A laser scanner on top of a drone gives off 20 W and needs a base that helps to cool it, in the moving air over the body.

- Scanner: 85 mm across, 0.45 kg, with a flat metal underside and four M3 threads on a 54 mm square, screwed from below.
- Supports: four M3 studs on an 80 mm square about the same centre. They stand 8 mm above their shoulders, which are 18 mm over the body.
- Posts 5 mm across, for a guard over the scanner, screw onto those studs and need at least 6 mm of thread.
- Landings reach 3 g, which makes 13 N.
- Quantity: 10 a year.

Cooling decides the material. Aluminium sheet takes heat from the scanner's underside and spreads it to a larger area, with air on both faces. The piece is flat, so it is cut by laser from 5052 and needs no other forming.

A 94 mm square with 7 mm corners reaches past the scanner, and leaves 5.3 mm of metal outside each stud's hole. The middle has a 44 mm opening; some 4,100 mm² of the scanner's base still lies on metal.

Strength asks little: 13 N on a sheet held at four corners. At 1.5 mm thick it leaves 6.5 mm of each stud for the post above. Knocks on the guard from above go down the posts into the supports, and do not bend the deck. A knock from the side tilts the posts, whose feet can bend the deck's corners: after one, check that the deck is still flat. All eight holes are 3.4 mm.

The part in CadQuery (millimetres):

```python
"""Scanner deck. Spreads the scanner's heat into the propellers' wash."""

import cadquery as cq

CLEAR_M3 = 3.4
SCANNER_HOLES = 54
DECK_SIDE = 94
DECK_T = 1.5
DECK_HOLE = 44
DECK_POSTS = 80
CORNERS = [(1, 1), (-1, 1), (-1, -1), (1, -1)]  # front right, front left, rear left, rear right


def four(width, length, y=0):
    """The corners of a rectangle that is centred on the line x = 0."""
    return [(sx * width / 2, y + sy * length / 2) for sx, sy in CORNERS]


deck = (
    cq.Workplane("XY")
    .rect(DECK_SIDE, DECK_SIDE)
    .extrude(DECK_T)
    .edges("|Z")
    .fillet(7)
    .faces(">Z")
    .workplane(origin=(0, 0, DECK_T))
    .hole(DECK_HOLE)
    .pushPoints(four(DECK_POSTS, DECK_POSTS) + four(SCANNER_HOLES, SCANNER_HOLES))
    .hole(CLEAR_M3)
)

result = deck
```
